In the pivots of a folding beach chair, something has to keep two painted tubes apart and pass on the force of a disc spring, about 600 N. Along the pivot's 6 mm pin, the spring's inner rim, 6.2 mm across, lies at 0 and the nearest line of a 19.05 mm round tube, crossing at right angles, at 6 mm; this tube doesn't turn relative to the part, while the one beyond the spring does. Cloth on one of the two tubes begins 7.7 mm from the pin's axis. Sand and salt water get in, and 800,000 are used a year.

One face meets a disc spring and the other a round tube, so the part is a short sleeve with one flat end and one saddle. The saddle spreads the load over the paint and keeps the sleeve from turning on the tube; the turning then happens at the flat end or beyond the spring.

I mould it in PA6, which slides without grease and doesn't rust. The outside is 11 mm, inside the 7.7 mm radius that the cloth leaves. The bore is 6.4 mm, so the wall is 2.3 mm. The spring bears first at the edge of the bore, so the nylon beds in there; spread over the whole flat end, its force would press with 600 / 63 mm² = 9.5 MPa.

The sleeve is 6 mm long to the bottom of the saddle, whose radius is 9.725 mm: the tube's own plus 0.2 mm for the paint. The mould parts at the flat end, and the outside tapers 1° from there, so saddle and bore come out in one straight pull.

The part in FreeCAD (millimetres):

```python
"""Spacer. Flat at z = 0; its other end is a saddle for a tube that runs along y."""

import math

import FreeCAD as App
import Part
from FreeCAD import Vector

TUBE_D = 19.05
TUBE_R = TUBE_D / 2
SPACER_D = 11
SPACER_L = 6  # to the bottom of its saddle
SADDLE_R = TUBE_R + 0.2  # room for the powder coat
LONG_D = 6
PIVOT_PLAY = 0.4  # on the diameter; the pin's zinc takes very little of it
LONG_HOLE = LONG_D + PIVOT_PLAY
DRAFT = 1

saddle = Part.makeCylinder(
    SADDLE_R,
    2 * SPACER_D,
    Vector(0, -SPACER_D, SPACER_L + SADDLE_R),
    Vector(0, 1, 0),
)

height = SPACER_L + TUBE_R
top_r = SPACER_D / 2 - height * math.tan(math.radians(DRAFT))
body = Part.makeCone(SPACER_D / 2, top_r, height)
hole = Part.makeCylinder(LONG_HOLE / 2, height)

result = body.cut(hole).cut(saddle)
Part.show(result)
```
